- Frame and cylinder of a two-jaw air gripper; 500 a year, dry hall. Datum: base centre, y backward, z up.
- Host: M5 screws and two 4 mm dowels 29 apart; base 29 x 18, back 29 x 19.05 about z 22.2.
- Front M5 air fittings: x 8.5, z 6.35 and 23.8; 8 bar.
- Piston 19.85, its seal touching z 8.6 to 23.3; axis at x 0, free in y.
- Below it a 20.7 plug, top at z 6.1, on a 22 mm retaining ring.
- Rod bush 7.03; rod seal 9 x 2.5.
- Jaws 11.94 thick, on 3 mm pins at x ±15.25, z 46.55; about 2.6 kN on one.
- Crosshead lugs 3.945 wide, 14.4 across; underside slides from z 35.95 to 48.66; 2.3 kN sideways.
- Bridge screws 6-32, top, y ±10.
- Sensor-clamp screws 4-40: top (15.1, 11); right side y -11, z 40 and 51.

One block keeps cylinder, hinges and guides in line, so it is milled from 6061-T6 bar and hard anodised for the sliding lugs.

A 12.04 mm slot takes the jaws and leaves walls 8 mm thick, which support each hinge pin on both sides. Grooves 4 mm wide in those walls guide the lugs.

The block is 28 mm deep. With the bore on its middle, the lower port's drill would break into the plug's bore. Setting the bore 1 mm back leaves 0.4 mm there. Air passages of 1.2 mm leave the ports at z 6.75 and 25.1, above the plug and above the piston seal's travel, so no seal rubs over a hole.

From the base the bore narrows from 22 to 20.8 to 20 mm. A 20° ramp leads into each of the two smaller bores and squeezes the rings gently as they enter. The rod seal snaps into a 9 mm groove behind a 7.4 mm mouth, and can be picked out again from below.

The part in build123d (millimetres):

```python
"""Body."""

import math
from build123d import *

BODY_W, BODY_D, BODY_H = 39, 28, 57.15
BODY_CHAMFER = 0.8
LEAD_IN = 0.3
TAP_LEAD = 0.2  # a small tapped hole's mouth, over its thread
SLOT_W, SLOT_DEPTH = 12.04, 22  # leaves the jaws 0.06 of side play once both are coated
SLOT_FLOOR = BODY_H - SLOT_DEPTH
GUIDE_W, GUIDE_Y = 4, 7.35  # a square groove in each slot wall centres the crosshead
GUIDE_R, GUIDE_END = 4, 0.05  # the grooves run out just above the slot's floor
GUIDE_MOUTH, GUIDE_MOUTH_Y = 5.6, 5  # their lead-ins lie under the bridge
PIVOT_X, PIVOT_Z = 15.25, 46.55
PIVOT_MOUTH = 3.9
DRILL_POINT = 140
BORE, BORE_TOP = 20, 26.4
BORE_Y = 1  # behind the middle, which leaves the front wall room for the ports' taps
RAMP_STEP, RAMP_ANGLE = 0.4, 20
PLUG_BORE, PLUG_BORE_TOP = BORE + 2 * RAMP_STEP, 7.4
RECESS_D, RECESS_DEPTH = 22, 2.7
RING_D = 23
RING_GROOVE_Z, RING_GROOVE_W = 0.8, 1.1  # the lip is thinner than the standard's 1.5, and bears only 270 N
SEAL_MOUTH, SEAL_LEDGE = 7.4, 1
SEAL_GROOVE = 9
SEAL_GROOVE_L = 2.8
BUSH_SEAT = 7
M5 = (5, 0.8, 4.2)
UNC4 = (2.845, 0.635, 2.25)
UNC6 = (3.505, 0.794, 2.75)
PORT_X, PORT_Z = 8.5, (6.35, 23.8)
PORT_TAP, PORT_DRILL = 5.1, 6.3  # 3.9 of full thread, for a stud of 4 with its gasket
PASSAGE_D, PASSAGE_DEPTH = 1.2, 11.5
PASSAGE_Z = (6.75, 25.1)  # into the plug's bore above its O-ring, and above the piston seal's travel: no seal crosses either, even at assembly
MOUNT_X, BASE_PITCH, BACK_PITCH, BACK_Z = 29, 18, 19.05, 22.2
MOUNT_TAP, MOUNT_DRILL = 8, 9.3
DOWEL_D, DOWEL_DEPTH, DOWEL_DRILL, DOWEL_PILOT = 4, 5, 5.6, 3.8
PIN_D = 3
PIN_PRESS = 0.03
BRIDGE_SCREW_Y = 10
BRIDGE_TAP, BRIDGE_DRILL = 7.3, 8.6
CLAMP_W = 6
CLAMP_TAP, CLAMP_DRILL = 5.8, 6.9  # one screw holds the clamp down and draws it onto a sensor: 0.4 N m on a sensor, 0.1 N m and its nylon patch with the seat empty
CLAMP_Y = (BODY_D - CLAMP_W) / 2
TOP_CLAMP_X = 15.1
SIDE_CLAMP_Z = 40
SPARE_CLAMP_Z = 51  # a second hole for the side clamp, for small openings
BOTTOM = (Align.CENTER, Align.CENTER, Align.MIN)
TOP = (Align.CENTER, Align.CENTER, Align.MAX)


def point_length(d):
    return d / 2 / math.tan(math.radians(DRILL_POINT / 2))


def blind_hole(d, depth, drill, drilled, mouth=None, flat=False):
    """A tapped or reamed hole that runs down from z = 0, with its drilled end and its lead-in."""
    lead = (mouth - d) / 2 if mouth else LEAD_IN
    outline = [(0, 0), (d / 2 + lead, 0), (d / 2, -lead), (d / 2, -depth), (drill / 2, -depth), (drill / 2, -drilled), (0, -drilled - (0 if flat else point_length(drill)))]
    return turned(outline)


def turned(outline):
    """A solid of revolution about z, from (radius, z) corners."""
    with BuildPart(mode=Mode.PRIVATE) as solid:
        with BuildSketch(Plane.XZ):
            Polygon(*outline, align=None)
        revolve(axis=Axis.Z)
    return solid.part


def lead_ins(d, length, lead=LEAD_IN):
    """A through hole about z = 0, chamfered at both mouths."""
    r, h = d / 2, length / 2
    return turned([(0, -h), (r + lead, -h), (r, lead - h), (r, h - lead), (r + lead, h), (0, h)])


BASE_FACE = Plane((0, 0, 0), x_dir=(1, 0, 0), z_dir=(0, 0, -1))
TOP_FACE = Plane.XY.offset(BODY_H)
FRONT_FACE = Plane.XZ.offset(BODY_D / 2)
BACK_FACE = Plane((0, BODY_D / 2, BACK_Z), x_dir=(1, 0, 0), z_dir=(0, 1, 0))
TOP_CLAMP = Plane((TOP_CLAMP_X, CLAMP_Y, BODY_H), x_dir=(-1, 0, 0), z_dir=(0, 0, 1))
SIDE_CLAMP = Plane((BODY_W / 2, -CLAMP_Y, SIDE_CLAMP_Z), x_dir=(0, 0, 1), z_dir=(1, 0, 0))
SPARE_CLAMP = SIDE_CLAMP.shift_origin((BODY_W / 2, -CLAMP_Y, SPARE_CLAMP_Z))
BORE_AXIS = Pos(0, BORE_Y)
RAMP_L = RAMP_STEP / math.tan(math.radians(RAMP_ANGLE))
SEAL_LOW = BORE_TOP + SEAL_LEDGE
SEAL_TOP = SEAL_LOW + SEAL_GROOVE_L
GUIDE_LOW = SLOT_FLOOR + GUIDE_END + GUIDE_R

cylinder = turned([
    (0, 0), (RECESS_D / 2 + LEAD_IN, 0), (RECESS_D / 2, LEAD_IN),
    (RECESS_D / 2, RING_GROOVE_Z), (RING_D / 2, RING_GROOVE_Z), (RING_D / 2, RING_GROOVE_Z + RING_GROOVE_W), (RECESS_D / 2, RING_GROOVE_Z + RING_GROOVE_W),
    (RECESS_D / 2, RECESS_DEPTH), (PLUG_BORE / 2 + RAMP_STEP, RECESS_DEPTH), (PLUG_BORE / 2, RECESS_DEPTH + RAMP_L),
    (PLUG_BORE / 2, PLUG_BORE_TOP), (BORE / 2, PLUG_BORE_TOP + RAMP_L), (BORE / 2, BORE_TOP),
    (SEAL_MOUTH / 2 + LEAD_IN, BORE_TOP), (SEAL_MOUTH / 2, BORE_TOP + LEAD_IN), (SEAL_MOUTH / 2, SEAL_LOW), (SEAL_GROOVE / 2, SEAL_LOW), (SEAL_GROOVE / 2, SEAL_TOP),
    (BUSH_SEAT / 2, SEAL_TOP), (BUSH_SEAT / 2, SLOT_FLOOR - LEAD_IN), (BUSH_SEAT / 2 + LEAD_IN, SLOT_FLOOR), (0, SLOT_FLOOR)])
guide_mouth = turned([(0, -GUIDE_MOUTH / 2), (GUIDE_MOUTH / 2, 0), (0, 0)])
mount_hole = blind_hole(M5[0], MOUNT_TAP, M5[2], MOUNT_DRILL, flat=True)
dowel_hole = blind_hole(DOWEL_D, DOWEL_DEPTH, DOWEL_PILOT, DOWEL_DRILL)
port = blind_hole(M5[0], PORT_TAP, M5[2], PORT_DRILL, mouth=M5[0] + TAP_LEAD, flat=True)
bridge_hole = blind_hole(UNC6[0], BRIDGE_TAP, UNC6[2], BRIDGE_DRILL, mouth=UNC6[0] + TAP_LEAD)
clamp_hole = blind_hole(UNC4[0], CLAMP_TAP, UNC4[2], CLAMP_DRILL, mouth=UNC4[0] + TAP_LEAD)
pivot_hole = lead_ins(PIN_D - PIN_PRESS, BODY_D, (PIVOT_MOUTH - PIN_D + PIN_PRESS) / 2)
with BuildPart() as body:
    Box(BODY_W, BODY_D, BODY_H, align=BOTTOM)
    chamfer(body.edges().filter_by(Axis.Y).group_by(Axis.Z)[-1], BODY_CHAMFER)
    with BuildSketch() as plan:
        Rectangle(BODY_W, BODY_D)
        chamfer(plan.vertices(), BODY_CHAMFER)
    extrude(amount=BODY_H, mode=Mode.INTERSECT)
    # Jaw slot with the two guide grooves
    with BuildSketch(TOP_FACE):
        Rectangle(BODY_W, SLOT_W)
    extrude(amount=-SLOT_DEPTH, mode=Mode.SUBTRACT)
    with BuildSketch(Plane.YZ):
        with Locations((0, GUIDE_LOW - GUIDE_R)):
            RectangleRounded(2 * GUIDE_Y, SLOT_DEPTH + GUIDE_R, GUIDE_R, align=(Align.CENTER, Align.MIN))
    extrude(amount=GUIDE_W / 2, both=True, mode=Mode.SUBTRACT)
    with BuildSketch(Plane.YZ):
        with Locations((0, BODY_H - LEAD_IN)):
            Trapezoid(SLOT_W + 2 * LEAD_IN, LEAD_IN, 45, rotation=180, align=(Align.CENTER, Align.MAX))
    extrude(amount=BODY_W / 2, both=True, mode=Mode.SUBTRACT)
    with Locations(BORE_AXIS):
        add(cylinder, mode=Mode.SUBTRACT)
    with Locations(Plane.XZ):
        with Locations((PIVOT_X, PIVOT_Z), (-PIVOT_X, PIVOT_Z)):
            add(pivot_hole, mode=Mode.SUBTRACT)
    with Locations(FRONT_FACE):
        with Locations(*[(PORT_X, z) for z in PORT_Z]):
            add(port, mode=Mode.SUBTRACT)
        with Locations(*[(PORT_X, z) for z in PASSAGE_Z]):
            Cylinder(PASSAGE_D / 2, PASSAGE_DEPTH, align=TOP, mode=Mode.SUBTRACT)
    for face, pitch in ((BASE_FACE, BASE_PITCH), (BACK_FACE, BACK_PITCH)):
        with Locations(face):
            with GridLocations(MOUNT_X, pitch, 2, 2):
                add(mount_hole, mode=Mode.SUBTRACT)
            with GridLocations(MOUNT_X, 0, 2, 1):
                add(dowel_hole, mode=Mode.SUBTRACT)
    with Locations(TOP_FACE):
        with GridLocations(0, 2 * BRIDGE_SCREW_Y, 1, 2):
            add(bridge_hole, mode=Mode.SUBTRACT)
        with GridLocations(0, 2 * GUIDE_MOUTH_Y, 1, 2):
            add(guide_mouth, mode=Mode.SUBTRACT)
    with Locations(TOP_CLAMP, SIDE_CLAMP, SPARE_CLAMP):
        add(clamp_hole, mode=Mode.SUBTRACT)

result = body.part
```
